Frame carrying everything in a disc player of up to 8.5 kg; 20,000 yearly, dry room. Datum: x from the middle, y back from the front face, z above the shelf (mm). Seats (x; y), M3 unless noted:
- Front panel: −222.5, 0, 222.5; 30, at z 99.7 from above and 13.15 from below
- Loader, z 46: −219; 65.5, 176. −55.5; 106, 172. 5; 46, 176. Plain rests −209.5, −68.1; 51
- Boards, z 26: −132, −18; 249, 318. 22, 118, 213; 156, 314. 22, 213; 236
- Transformer, M4, z 29: −209.5, −154.5; 248, 292
- Mains switch, z 21: −210, −186; 206
- Feet: ±194; 30 (z 13.15), 303 (z 9.2)
- Bottom plate, z 9.2: −218, −3, 218; 88, 195, 322
- Cover sides: x ±227.5, y 70, 270, z 30
- Rear panel, y 331.8: x −205, 5, 205, z 18.5

Aim a 3 mm push rod at x −198, z 27.5, near y 55.

The seats lie at many heights over one large area, so I cast them in one piece: die-cast A380 aluminium. Separate pillars on a sheet would each need fixing.

The floor is 3.5 mm thick, with ribs reaching from z 9.2 to 21. Windows in it save metal. Floor, posts and ribs all draw along z, so one parting plane serves.

The three front posts decide the draft. They stand 83 mm above the floor and are 8.2 mm thick at the foot. At 1 degree the top would shrink to 5.3 mm, only 1.2 mm of metal round an M3 thread. At 0.6 degree it keeps 6.5 mm. Gussets up to z 36 brace them and feed metal into them. Their tops can be cast with stock for grinding, because the panel screws straight onto them.

The other posts above the floor take 1 degree. A forked post with a slot about 4 mm wide aims the rod.

Nothing can be fastened to the bare casting, so 46 M3 and four M4 threads are drilled and tapped at the seats listed: right through at the feet and wherever the metal is under 8 mm thick, 8 mm deep elsewhere. The program draws them at their outside diameter; the tapping drills are 2.5 and 3.3 mm.

CAD program (FreeCAD, mm):

```python
"""Chassis."""

import math

import FreeCAD as App
import Part
from FreeCAD import Vector

HEIGHT = 104
DEPTH = 333
LIFT = 8
DRAFT, CAST_DRAFT = 0.6, 1  # degrees
PLATE = 1.21
FACE = 4
POSTS = [(x, 30) for x in (-222.5, 0, 222.5)]  # three screws above, three below
FEET = [(x, y) for y in (30, DEPTH - 30) for x in (-194, 194)]
SIDE_SCREWS = (70, 270)
SIDE_Z = 30
BOTTOM_SCREWS = [(x, y) for x in (-218, -3, 218) for y in (88, 195, 322)]
TRAY_X = -133.5
ROD = (-198, 27.5)
BOARD_Z = 26
SUPPLY_SCREWS = [(x, y) for x in (-132, -18) for y in (249, 318)]
DECODER_SCREWS = [(x, y) for x in (22, 118, 213) for y in (156, 314)] + [(22, 236), (213, 236)]
REAR_Y = DEPTH - PLATE
REAR_SCREWS = [(x, 18.5) for x in (-205, 5, 205)]
TRANSFORMER = (-182, 270)
CORE_Z = 29
TRANSFORMER_SCREWS = [(TRANSFORMER[0] + x, TRANSFORMER[1] + y) for x in (-27.5, 27.5) for y in (-22, 22)]
MAINS_Y = 198
MAINS_SCREWS = [(ROD[0] + x, MAINS_Y + 8) for x in (-12, 12)]
CHASSIS_Z, WEB, RIB_Z, CHASSIS_X, FRONT_RIB = 13.15, 3.5, 21, 227.7, 46
POST_Z = HEIGHT - FACE - 0.3  # the posts' tops are machined, and the panel's flange is screwed straight on them
SPINDLE_Y = 76
LOADER_Z = 46
LOADER_SCREWS = [(-85.5, -10.5), (-85.5, 100), (78, 30), (78, 96), (138.5, -30), (138.5, 100)]
LOADER_RESTS = [(-76, -25), (65.4, -25)]  # plain rests under the loader's front


def grown(rect, by):
    return rect[0] - by, rect[1] + by, rect[2] - by, rect[3] + by


def both(x0, x1, y0, y1):
    return [(x0, x1, y0, y1), (-x1, -x0, y0, y1)]


def in_cabinet(points):
    return [(x + TRAY_X, y + SPINDLE_Y) for x, y in points]


def outline(rect, z, r):
    """A rectangle's wire at height z, with corners of radius r."""
    x0, x1, y0, y1 = rect
    if not r:
        return Part.makePolygon([Vector(x, y, z) for x, y in ((x1, y1), (x0, y1), (x0, y0), (x1, y0), (x1, y1))])
    corners = [(x1 - r, y1 - r, 0), (x0 + r, y1 - r, 90), (x0 + r, y0 + r, 180), (x1 - r, y0 + r, 270)]
    arcs = [Part.makeCircle(r, Vector(x, y, z), Vector(0, 0, 1), a, a + 90) for x, y, a in corners]
    edges = []
    for arc, following in zip(arcs, arcs[1:] + arcs[:1]):
        edges += [arc, Part.makeLine(arc.Vertexes[-1].Point, following.Vertexes[0].Point)]
    return Part.Wire(edges)


def blocks(rects, start, end, taper=DRAFT, r=0):
    """Rectangles extruded from start to end; they narrow on the way."""
    inset = abs(end - start) * math.tan(math.radians(taper))
    return [
        Part.makeLoft(
            [outline(rect, start, r), outline(grown(rect, -inset), end, r - inset if r else 0)], True, True
        )
        for rect in rects
    ]


def rounds(points, d, start, end, taper=DRAFT):
    """Circles extruded from start to end; they narrow on the way."""
    length = abs(end - start)
    way = Vector(0, 0, 1 if end > start else -1)
    tip = d / 2 - length * math.tan(math.radians(taper))
    return [Part.makeCone(d / 2, tip, length, Vector(x, y, start), way) for x, y in points]


def chassis_posts():
    """Places, diameter at the foot and top."""
    return [(in_cabinet(LOADER_SCREWS), 7.6, LOADER_Z), (SUPPLY_SCREWS + DECODER_SCREWS, 7, BOARD_Z),
            (TRANSFORMER_SCREWS, 8.5, CORE_Z), (MAINS_SCREWS + FEET, 7, RIB_Z)]


def chassis_threads():
    """Mouth, direction, thread and its length."""
    up, down = (0, 0, 1), (0, 0, -1)
    return [*(((*p, POST_Z), down, 3, 8) for p in POSTS), *(((*p, CHASSIS_Z), up, 3, 8) for p in POSTS),
            *(((*p, LOADER_Z), down, 3, 8) for p in in_cabinet(LOADER_SCREWS)),
            *(((*p, BOARD_Z), down, 3, 8) for p in SUPPLY_SCREWS + DECODER_SCREWS),
            *(((*p, CORE_Z), down, 4, 8) for p in TRANSFORMER_SCREWS),
            *(((*p, RIB_Z), down, 3, RIB_Z - LIFT) for p in MAINS_SCREWS + FEET),
            *(((*p, LIFT + PLATE), up, 3, 9) for p in BOTTOM_SCREWS),
            *(((s * CHASSIS_X, y, SIDE_Z), (-s, 0, 0), 3, 8) for s in (-1, 1) for y in SIDE_SCREWS),
            *(((x, REAR_Y, z), (0, -1, 0), 3, 8) for x, z in REAR_SCREWS)]


stock = 0

top, rim = CHASSIS_Z + WEB, (-CHASSIS_X, CHASSIS_X, FRONT_RIB, REAR_Y)
left, right, fore, aft = grown(rim, -2.7)
cells = [(left, -57, fore, 234.5), (-54, 3, fore, 234.5), (left, 3, 237.5, aft),
         (7, right, fore, 147), (7, right, 150, 234.5), (7, right, 237.5, aft)]  # ribs stand between them

chassis = blocks([rim], CHASSIS_Z, RIB_Z, CAST_DRAFT, r=4)[0]
chassis = chassis.fuse(blocks([rim], CHASSIS_Z, LIFT + PLATE, CAST_DRAFT, r=4))
chassis = chassis.cut(blocks(cells, RIB_Z, top, 3, r=2.5))
chassis = chassis.cut(blocks(cells, LIFT + PLATE, CHASSIS_Z, 3, r=2.5)).removeSplitter()

floors = [
    f for f in chassis.Faces
    if CHASSIS_Z - 1 < f.CenterOfMass.z < top + 1 and abs(f.normalAt(0, 0).z) > 0.999
]
chassis = chassis.makeFillet(1, [e for f in floors for e in f.Edges])

front = [*both(186, CHASSIS_X - 0.2, 24, FRONT_RIB + 2), (-8, 11, 24, FRONT_RIB + 2)]
windows = [(-176, -66, 60, 224), (-45, -12, 60, 224), (28, 206, 60, 138), (28, 206, 166, 226), (28, 206, 246, 294),
           (-124, -26, 258, 310), (-202, -162, 250, 290)]
braces = [*both(219, 222, POSTS[0][1], FRONT_RIB + 2), (0.5, 3.5, POSTS[0][1], FRONT_RIB)]
chassis = chassis.fuse(blocks(front, CHASSIS_Z, top, CAST_DRAFT, r=2))
chassis = chassis.cut(blocks(windows, top, CHASSIS_Z, 3, r=8))
chassis = chassis.fuse(rounds(POSTS, 8.2, top, POST_Z + stock))
chassis = chassis.fuse(blocks(braces, top, 36, CAST_DRAFT))  # feed and brace the tall posts
chassis = chassis.fuse(rounds(in_cabinet(LOADER_RESTS), 6, top, LOADER_Z, CAST_DRAFT))
# a fork aims the push rod at the front
chassis = chassis.fuse(blocks([(ROD[0] - 4.8, ROD[0] + 4.8, 54, 57)], top, ROD[1] + 1, CAST_DRAFT))
chassis = chassis.cut(blocks([(ROD[0] - 2.1, ROD[0] + 2.1, 53, 58)], ROD[1] + 1, ROD[1] - 2, 3))
for points, d, end in chassis_posts():
    chassis = chassis.fuse(rounds(points, d, top, end, CAST_DRAFT))

side_blocks = [b for y in SIDE_SCREWS for b in both(CHASSIS_X - 6.5, CHASSIS_X, y - 4, y + 4)]
rear_blocks = [(x - 4, x + 4, REAR_Y - 6.5, REAR_Y) for x, _ in REAR_SCREWS]
chassis = chassis.fuse(rounds(BOTTOM_SCREWS + FEET[2:], 7, CHASSIS_Z, LIFT + PLATE, 3))
chassis = chassis.fuse(blocks(side_blocks, CHASSIS_Z, SIDE_Z + 4.5, CAST_DRAFT))
chassis = chassis.fuse(blocks(rear_blocks, CHASSIS_Z, 23, CAST_DRAFT)).removeSplitter()

if not stock:  # a casting with stock on its posts isn't drilled yet
    # threads are drawn at their outside diameter
    holes = [Part.makeCylinder(d / 2, length, Vector(*mouth), Vector(*way)) for mouth, way, d, length in chassis_threads()]
    chassis = chassis.cut(holes)

result = chassis.removeSplitter()
Part.show(result)
```
